Between the plastic deck of a disinfection robot and the square tower above it, a joint has to be closed against splashes and look like an even dark line.

Requirements, from the tower's axis and the deck's flat top (z = 0):

- The tower's lower rim has a recess 248 mm square with corners of R38. Its bearing face lies at z = 9 and its outer edge at z = 7. Inside, the rim is open over 232 mm square.
- Four posts fix this gap. They are 14 mm thick and stand at x, y = ±100.
- Cables with plugs rise through 18 mm holes in the deck at (-107, -81), (107, -81) and (-107, 81).
- The joint is wiped with disinfectant and must stay closed for years.
- 400 a year.

Since the posts fix the gap at 9 mm, the sheet's thickness sets the squeeze, and a 10 mm sheet would suit neither kind of EPDM. Solid rubber of 60 Shore A, with a modulus near 4 MPa, presses with 0.4 MPa when squeezed by 1 mm; on the 7000 mm² under the rim that is 2.8 kN, far too much for a deck of 3 mm ABS on four post shoulders. Closed-cell sponge is soft enough, but unevenness and set would soon use up its 1 mm. The strip is therefore 12 mm thick, in closed-cell EPDM sponge: squeezed by 3 mm, or 25 %, it presses with about 0.05 MPa, 350 N in all, and takes up the unevenness of formed plastic. EPDM withstands water and mild oxidisers.

The piece is flat and is cut from sheet. Its outside is 247.6 mm square, 0.2 mm smaller on each side than the rim's recess, so it drops in and is trapped there without glue. Seven millimetres of it show.

The middle is cut out to 180 mm square. The remaining band, 34 mm wide, holds the four 14.5 mm post holes and the three 18 mm cable holes, with 4 mm of rubber between neighbouring holes. The posts also keep the strip in place while the tower is lowered on it.

The model, in CadQuery:

```python
"""Foot strip."""

import cadquery as cq


def corners(x, y):
    return [(-x, -y), (x, -y), (-x, y), (x, y)]


TOWER_W = 262
TOWER_R = 45
RIM_STEP = 7
FIT = 0.1
FOOT_T, FOOT_INSET = 12, 41  # closed-cell EPDM sponge, squeezed to 9 under the rim
RODS = corners(100, 100)
POST_SPIGOT = 14
RISER_WAYS, RISER_WAY = corners(107, 81)[:3], 18  # in the deck and the foot strip


def rounded_plate(inset, radius):
    width = TOWER_W - 2 * inset
    return (
        cq.Workplane("XY")
        .rect(width, width)
        .extrude(FOOT_T)
        .edges("|Z")
        .fillet(radius)
    )


outer_inset = RIM_STEP + 2 * FIT

result = (
    rounded_plate(outer_inset, TOWER_R - outer_inset)
    .cut(rounded_plate(FOOT_INSET, 20))
    .faces(">Z")
    .workplane(origin=(0, 0, 0))
    .pushPoints(RODS)
    .hole(POST_SPIGOT + 0.5)
    .faces(">Z")
    .workplane(origin=(0, 0, 0))
    .pushPoints(RISER_WAYS)
    .hole(RISER_WAY)
)
```
